The flow pushes our pipe tool by two cups, and each cup is a pair of these, face to face. You may turn one against the other. The pair sits on a 30 mm spigot and is squeezed to 10.6 mm between two steel faces 48 mm across. It has to seal well enough to tow in bores of 102 and 154 mm, and fold as it passes from one to the other. At most 2 bar stands across it, in seawater or light oil. We need 40 a year, and there is no money for a mould.

A plain disc large enough to seal 154 mm would buckle in the smaller bore, so I slot it into petals and let the second layer cover the slots. Both layers are the same piece, water-jet cut from 6 mm polyurethane rubber sheet. A laser would char the edge that seals, and burning polyurethane gives off hydrogen cyanide. Two make 12 mm, which the clamp squeezes by 1.4.

The outside is 210 mm, so each petal is bent over by 28 mm at the large wall. Six petals of 42° leave gaps of 18° at the rim. With the other layer turned by 30°, its petals overlap each gap by 12° on both sides. The slots end in a 3 mm radius against tearing, 28.5 mm from the axis and so 4.5 mm outside the clamped zone. Petal corners are rounded by 1.5 mm.

In the 102 mm bore the petal tips are wider in total than the wall's circumference, so they must curl or overlap. That needs a test.

CAD program (build123d, mm):

```python
"""Drive layer. Two of these, half a petal apart, close each other's slots and make one drive cup."""

from math import acos, atan2, cos, degrees, hypot, radians, sin
from build123d import *

CUP_D = 210
DISC_T = 6
DISC_HOLE = 30
PETALS, PETAL_ANGLE, PETAL_CORNER = 6, 42, 1.5
ROOT_AT, ROOT_R = 31.5, 3


def polar(r, angle, centre=(0, 0)):
    return centre[0] + r * cos(radians(angle)), centre[1] + r * sin(radians(angle))


def touching(point, r, side, centre=(0, 0)):
    """The angle on a circle at which a tangent from the point touches it."""
    x, y = point[0] - centre[0], point[1] - centre[1]
    return degrees(atan2(y, x) + side * acos(r / hypot(x, y)))


def petal_outline(diameter):
    edge = 180 / PETALS - PETAL_ANGLE / 2
    tip, root = polar(diameter / 2, edge), (ROOT_AT, 0)
    foot = polar(ROOT_R, touching(tip, ROOT_R, 1, root), root)
    beyond = (tip[0] + (tip[0] - foot[0]) / 10, tip[1] + (tip[1] - foot[1]) / 10)
    with BuildSketch() as slot:
        with BuildLine():
            Polyline(foot, beyond, (beyond[0], -beyond[1]), (foot[0], -foot[1]))
            ThreePointArc((foot[0], -foot[1]), (ROOT_AT - ROOT_R, 0), foot)
        make_face()
    with BuildSketch() as outline:
        Circle(diameter / 2)
        with PolarLocations(0, PETALS, start_angle=180 / PETALS):
            add(slot.sketch, mode=Mode.SUBTRACT)
        fillet([v for v in outline.vertices() if abs(hypot(v.X, v.Y) - diameter / 2) < 0.01 and abs(v.Y) > 0.01], PETAL_CORNER)
        Circle(DISC_HOLE / 2, mode=Mode.SUBTRACT)
    return outline.sketch


with BuildPart() as layer:
    extrude(petal_outline(CUP_D), DISC_T / 2, both=True)

result = layer.part
```
